Each driven wheel of a robot mower hangs on a short shaft, turned by a gearbox inside the body. Distances run outward from the body's side wall, z = 0.

- Gearbox: 15 mm bore, open from z = −3 in to −32; key 5 × 5 × 22 centred at −16.5.
- Two 6004 bearings (20 mm bore) at z = 3 to 15 and 31 to 43.
- Loose 20 mm bore sleeves at z = 15 to 31 and 43 to 59.
- Wheel hub: 20 mm bore, z = 59 to 95; key 6 × 6 × 28 centred at 77; held by an M8 screw and a washer on the hub's end.
- Torque up to 45 N m, either way.
- Wheel centre at z = 75, tyre radius 140; a kerb knock puts 400 N on the tread, upward or sideways.
- Wet grass and mud outside; the wheel must come off in service.
- 2,000 a year.

Torque decides the thin end. At 15 mm it gives 16 × 45,000 / (π × 15³) = 68 MPa, or about 96 with the keyseat; 303 stainless takes about 138 in shear. The steel resists rust in wet grass and turns freely. A sideways kerb knock bends the 20 mm length most: 400 × 140 / 785 = 71 MPa.

One 25 mm collar, from z = −3 to 3, is the only shoulder. The M8 screw pulls hub, sleeves and bearings against it as one stack. The shaft ends at z = 94, 1 mm inside the hub, so that the washer presses on the hub and not on the shaft.

The bearing length is 20.01 mm, for a light press. From there outward it drops to 19.98, so the hub slides off. Both bearing seats are turned in one chucking and run true together. The two keyseats are milled afterwards, in line.

The model, in FreeCAD:

```python
"""Wheel shaft."""

import math
import FreeCAD as App
import Part
from FreeCAD import Vector

SHAFT_OUT = [(7.48, -30, 0.8), (7.48, -3), (12.5, -3, 0.5), (12.5, 3, 0.3), (10.005, 3), (10.005, 43), (9.99, 43.5), (9.99, 94, 0.8)]
KEYS = [(5, 22, -16.5, 7.5), (6, 28, 77, 10)]  # DIN 6885 A: width, length, middle, shaft radius


def tan(degrees):
    return math.tan(math.radians(degrees))


def contour(outer):
    """The half section of a turned piece, with its chamfers cut: corners (r, z)."""
    corners = [*outer, (0, outer[-1][1]), (0, outer[0][1])]
    points = []
    for before, (r, z, *chamfer), after in zip([corners[-1], *corners], corners, [*corners[1:], corners[0]]):
        for near in (before, after) if chamfer else ():
            share = chamfer[0] / math.dist((r, z), near[:2])
            points.append((r + (near[0] - r) * share, z + (near[1] - z) * share))
        points += [] if chamfer else [(r, z)]
    return points


def turned(points):
    """A solid turned about Z from corners (r, z)."""
    corners = [Vector(r, 0, z) for r, z in points]
    face = Part.Face(Part.makePolygon([*corners, corners[0]]))
    return face.revolve(Vector(0, 0, 0), Vector(0, 0, 1), 360)


PITCHES = {3: 0.5, 4: 0.7, 5: 0.8, 6: 1, 8: 1.25, 10: 1.5}


def blind_thread(d, depth, place):
    """A tapped hole that runs down from `place`, with its core hole and the drill's point."""
    core, floor = (d - PITCHES[d]) / 2, -depth - 3 * PITCHES[d]
    return turned([(0, 0), (d / 2, 0), (d / 2, -depth), (core, -depth), (core, floor), (0, floor - core / tan(59))]).translated(place)


def keyseat(width, length, middle, radius):
    """A round-ended keyseat, from its floor outwards along X."""
    floor = radius - width / 2 - 0.5
    r = width / 2
    low, high = middle - length / 2 + r, middle + length / 2 - r
    a, b = Vector(floor, -r, low), Vector(floor, -r, high)
    c, d = Vector(floor, r, high), Vector(floor, r, low)
    wire = Part.Wire([
        Part.LineSegment(a, b).toShape(),
        Part.Arc(b, Vector(floor, 0, high + r), c).toShape(),
        Part.LineSegment(c, d).toShape(),
        Part.Arc(d, Vector(floor, 0, low - r), a).toShape(),
    ])
    return Part.Face(wire).extrude(Vector(width, 0, 0))


part = turned(contour(SHAFT_OUT))
for key in KEYS:
    part = part.cut(keyseat(*key))
part = part.cut(blind_thread(8, 20, Vector(0, 0, SHAFT_OUT[-1][1])))

result = part
Part.show(result)
```
